In a punch press, this pin joins the forked end of the connecting rod to the ram and passes on the full 196 kN blow, up to 283 times a minute, while the rod swings 4.6° each way. Measured from one outer face of the fork, its cheeks lie at 0 to 26.9 mm and 83.1 to 110 mm, both bored 55.00 mm; between them is the ram's 56 mm wide tongue, whose oiled bronze bush has a bore of about 55.05 mm once pressed in. An M10 set screw in the second cheek, 97 mm from the same face, stops with its tip 25.5 mm from the pin's axis and must keep the pin from turning or creeping out, yet let it be withdrawn for a new bush. We build 60 presses a year.

The pin must be hard where the bronze runs and tough inside, because every stroke is a blow. I turn it from 16MnCr5, case-harden it and grind it.

At 54.98 mm it slides into the cheeks with 0.02 mm of play, so it can be pushed out again, and it has about 0.07 mm in the bush for oil. Its 110 mm length uses the whole of both cheeks.

Shear is 196,000 / (2 × 2374 mm²) = 41 N/mm². Bending, with the load spread over tongue and cheeks, is 196,000 × (56 + 2 × 26.9) / 8 / 16,300 mm³ = 165 N/mm². Both are modest for this steel.

The set screw bears on a milled flat 2 mm deep and 14 mm long, centred at 97 mm. The flat stops both turning and creep, and a burr raised on it stays below the ground surface. It lies inside the cheek, clear of the bush. Chamfers of 1.5 mm lead the pin in.

CAD program (FreeCAD, mm):

```python
"""Wrist pin."""

import FreeCAD as App
import Part
from FreeCAD import Vector

PIN_FIT = 0.02  # interference or play of pins
PITMAN_W = 110
WRIST_D = 55

WRIST_FLAT = (2, PITMAN_W / 2 + 35, PITMAN_W / 2 + 49)

pin = Part.makeCylinder((WRIST_D - PIN_FIT) / 2, PITMAN_W)
rims = [e for e in pin.Edges if isinstance(e.Curve, Part.Circle)]
pin = pin.makeChamfer(1.5, rims)

depth, z0, z1 = WRIST_FLAT
x0 = WRIST_D / 2 - depth
flat = Part.makeBox(WRIST_D - x0, 30, z1 - z0, Vector(x0, -15, z0))

result = pin.cut(flat)
Part.show(result)
```
